Where a bundle of cables and air hoses comes up through a robot's shoulder, it must be tied down before it runs on into the arm. Below this point it twists ±155°.

- Datum: the shoulder axis, and the top of two cast posts.
- Posts: M5 threads, 35 mm from the axis, at +35° and -35° from the direction in which the bundle leaves. They stand 2.5 mm above the floor, which leaves room for a strap under the part.
- The bundle is 17 mm thick and rises on the axis through a sleeve. The sleeve's flange, 47 mm across, ends level with the posts.
- Twelve screws with 7 mm heads stand round it on a 102 mm circle, and must stay reachable.
- The part also carries two M4 earthing points, one for the wire from the base and one for the wire to the next arm.
- Tie straps are up to 4.8 mm wide. Dry, closed space. 1,000 a year.

Both posts, the tie and the earth points can lie at one level, so this is a flat part: 2 mm DC01, laser-cut and zinc-plated.

It is a bow 14 mm wide on a 35 mm radius. Its inner edge at 28 mm clears the sleeve's flange by 4.5 mm. Its outer edge at 42 mm stays 5.5 mm inside the screw heads, so a key still reaches them.

Two 5.5 mm holes take the M5 screws. Midway between them, two slots of 5 × 2.5 mm, 12 mm apart, take a strap over the bundle. The screws stand on either side of the tie, so the bundle's twist can't turn the bow.

The bow runs on to 75° at each side, where 4 mm holes take self-clinching M4 earth studs. That puts the two earth wires well away from the tie and from each other.

The part in OpenSCAD (millimetres):

```openscad
// Arm harness clamp.

$fn = 96;

SHEET = 2;
CLEARANCE = 5.5;  // M5
STUD_HOLE = 4;
ARM_CLAMP_R = 35;
ARM_SCREW_ANGLE = 35;
ARM_EARTH_ANGLE = 75;
BAR_W = 14;
TIE_SLOT = [5, 2.5];
TIE_SPAN = 12;

function polar(radius, angle) = radius * [cos(angle), sin(angle)];

// Points from start up to, but not including, end.
function arc(centre, radius, start, end) =
    [for (i = [0 : $fn - 1]) centre + polar(radius, start + (end - start) * i / $fn)];

module both_sides(spot) {
    for (side = [1, -1])
        translate([spot.x, side * spot.y])
            children();
}

module slot_arc(radius, angle, width) {
    polygon(concat(
        arc([0, 0], radius + width / 2, -angle, angle),
        arc(polar(radius, angle), width / 2, angle, angle + 180),
        arc([0, 0], radius - width / 2, angle, -angle),
        arc(polar(radius, -angle), width / 2, 180 - angle, 360 - angle)
    ));
}

// A bow round the mouth of the sleeve, with x the way the bundle leaves:
// the shoulder's twist ends here, before the bundle runs on into the arm.
module arm_clamp_plan() {
    difference() {
        slot_arc(ARM_CLAMP_R, ARM_EARTH_ANGLE, BAR_W);
        both_sides(polar(ARM_CLAMP_R, ARM_SCREW_ANGLE))
            circle(d = CLEARANCE);
        both_sides([ARM_CLAMP_R, TIE_SPAN / 2])
            square(TIE_SLOT, center = true);
        // Earth studs
        both_sides(polar(ARM_CLAMP_R, ARM_EARTH_ANGLE))
            circle(d = STUD_HOLE);
    }
}

linear_extrude(SHEET)
    arm_clamp_plan();
```
